Please design the ring that fastens a bellows' end on a cleanroom robot. Each robot takes three, so 1,800 a year.

The bellows ends in a soft polyurethane cuff with a 1 mm wall, 13 mm long, slipped over a rigid round seat of 50 mm diameter. The ring must press the cuff on evenly and airtight. It must come off with a hand tool when the bellows is changed, without harming the cuff.

Measured from the seat's axis, the bellows' folds reach out to 47 mm. Nothing on the ring should stand out further, since one of the three travels up and down near the customer's fixtures. The bellows pulls only lightly.

The ring is in plain view in a class 5 room and is wiped down, so it must neither rust nor shed.

One screw should do the work, so this is a slit ring with a lug. It is milled from 6061 plate, cross-drilled, spot-faced, slit, and nickel plated for wiping down.

The bore is 52 mm, the cuff's outside when it is relaxed. The height of 12 mm keeps the ring on the 13 mm cuff. A 4 mm wall is thin enough to close round it.

The slit is 2 mm wide. Fully closed, it takes 2 / π = 0.64 mm off the diameter, or 0.32 mm off the cuff's 1 mm wall: a firm squeeze that can't crush it.

The lug is 14 mm wide and reaches 39 mm from the axis, inside the folds' 47 mm. An M4 screw crosses it, free in one half and threaded in the other, so there is no loose nut. Fillets of 3.5 mm ease the lug into the ring, where it bends.

The screw's head sits on a spot face. Measured along the lug from the ring's axis, the 7 mm head is centred at 34 mm and reaches in to 30.5 mm, but the fillet leaves the lug's side flat only from 31.8 mm outward, and would stand 0.25 mm proud under the head's edge. So the free end of the cross hole has a 7.5 mm spot face, level with the lug's side. It takes at most 0.4 mm off the fillet, and nothing off the lug.

CAD program (FreeCAD, mm):

```python
"""Bellows clamp."""

import math
import FreeCAD as App
import Part
from FreeCAD import Vector

CLEARANCE = {3: 3.4, 4: 4.5, 5: 5.5, 6: 6.6, 8: 9}
NECK_D = 50
CUFF_WALL = 1
CLAMP_H, CLAMP_WALL, CLAMP_LUG, CLAMP_LUG_W, CLAMP_SLIT, CLAMP_ROOT = 12, 4, 9, 14, 2, 3.5
CLAMP_SPOT = 7.5  # spot face for the screw's 7 mm head


def bored(d, depth):
    """A plain hole."""
    return Part.makeCylinder(d / 2, depth, Vector(0, 0, -depth))


def clamp_plan(seat):
    """The outline of a ring with a lug, for a bellows' cuff on a seat of this diameter."""
    outside = seat / 2 + CUFF_WALL + CLAMP_WALL
    end = -outside - CLAMP_LUG
    side = CLAMP_LUG_W / 2
    corner = 1
    bulge = corner * (1 - math.sqrt(0.5))

    # the root fillet touches the ring and the lug's side
    root_y = side + CLAMP_ROOT
    root = Vector(-math.sqrt((outside + CLAMP_ROOT) ** 2 - root_y ** 2), root_y, 0)
    on_ring = root * (outside / root.Length)
    on_lug = Vector(root.x, side, 0)
    middle = (on_ring - root) + (on_lug - root)
    middle = root + middle * (CLAMP_ROOT / middle.Length)

    def low(p):
        return Vector(p.x, -p.y, 0)

    side_end = Vector(end + corner, side, 0)
    corner_middle = Vector(end + bulge, side - bulge, 0)
    end_top = Vector(end, side - corner, 0)
    outline = [
        Part.Arc(low(on_ring), Vector(outside, 0, 0), on_ring),
        Part.Arc(on_ring, middle, on_lug),
        Part.LineSegment(on_lug, side_end),
        Part.Arc(side_end, corner_middle, end_top),
        Part.LineSegment(end_top, low(end_top)),
        Part.Arc(low(end_top), low(corner_middle), low(side_end)),
        Part.LineSegment(low(side_end), low(on_lug)),
        Part.Arc(low(on_lug), low(middle), low(on_ring)),
    ]
    return Part.Face(Part.Wire([curve.toShape() for curve in outline]))


def clamp_screw(seat):
    return App.Placement(
        Vector(-seat / 2 - CUFF_WALL - CLAMP_WALL - CLAMP_LUG / 2 + 0.5, -CLAMP_LUG_W / 2, CLAMP_H / 2),
        App.Rotation(Vector(1, 0, 0), 90),
    )


def clamp_ring(seat):
    ring = clamp_plan(seat).extrude(Vector(0, 0, CLAMP_H))
    ring = ring.cut(Part.makeCylinder(seat / 2 + CUFF_WALL, CLAMP_H))
    ring = ring.cut(Part.makeBox(seat, CLAMP_SLIT, CLAMP_H, Vector(-seat, -CLAMP_SLIT / 2, 0)))
    screw = clamp_screw(seat).toMatrix()
    for tool in (
        Part.makeCylinder(CLAMP_SPOT / 2, CLAMP_ROOT),  # clears the fillet from under the head, down to the lug's side
        bored(CLEARANCE[4], CLAMP_LUG_W / 2),
        bored(4, CLAMP_LUG_W),
    ):
        ring = ring.cut(tool.transformed(screw))
    return ring.removeSplitter()


def make_bellows_clamp():
    return clamp_ring(NECK_D)


result = make_bellows_clamp()
Part.show(result)
```
